In a drone's leg mechanism a fork-shaped crank is carried on its servo's side by the drive sleeve, which runs in the housing; the other side needs a bearing in the housing wall. Take the crank's outer face as datum: it has an M3 thread on the axis, the anodised aluminium wall runs from 0.3 to 6.8 mm, and its hole is 6 mm. An M3 × 12 button-head screw is available to hold the part. The crank swings 150° now and then, without lubrication, and carries up to 120 N at this side when the aircraft stands. Two per aircraft come to 2,000 a year.

The bearing has to be fitted from outside, once the crank is in place, so it is a flanged sleeve screwed to the crank and turning with it in the wall.

Its journal is 5.94 mm, which gives 0.06 mm of play in the hole. Over the wall's 6.5 mm, 120 N makes only 120 / (5.94 × 6.5) = 3.1 MPa, which dry phosphor bronze bears well at this slow, rare motion.

The journal is 6.95 mm long, 0.15 mm more than the distance to the wall's outer face. The screw can therefore be run tight against the 8 mm flange without pinching the wall. The flange is 1 mm thick and keeps the crank from drifting sideways. A 3.2 mm bore passes the screw, and a 0.3 mm chamfer leads the sleeve into its hole. It is turned from bar.

The part in CadQuery (millimetres):

```python
"""Crank bush."""

import cadquery as cq

CHEEK_OUT = 30
CRANK_OUT = 23.2


def turned(profile):
    """A solid of revolution about Z from (radius, height) points."""
    return cq.Workplane("XZ").polyline(profile).close().revolve(360, (0, 0), (0, 1))


end = CHEEK_OUT - CRANK_OUT + 0.15

result = turned([(1.6, 0), (2.67, 0), (2.97, 0.3), (2.97, end), (4, end), (4, end + 1), (1.6, end + 1)])
```
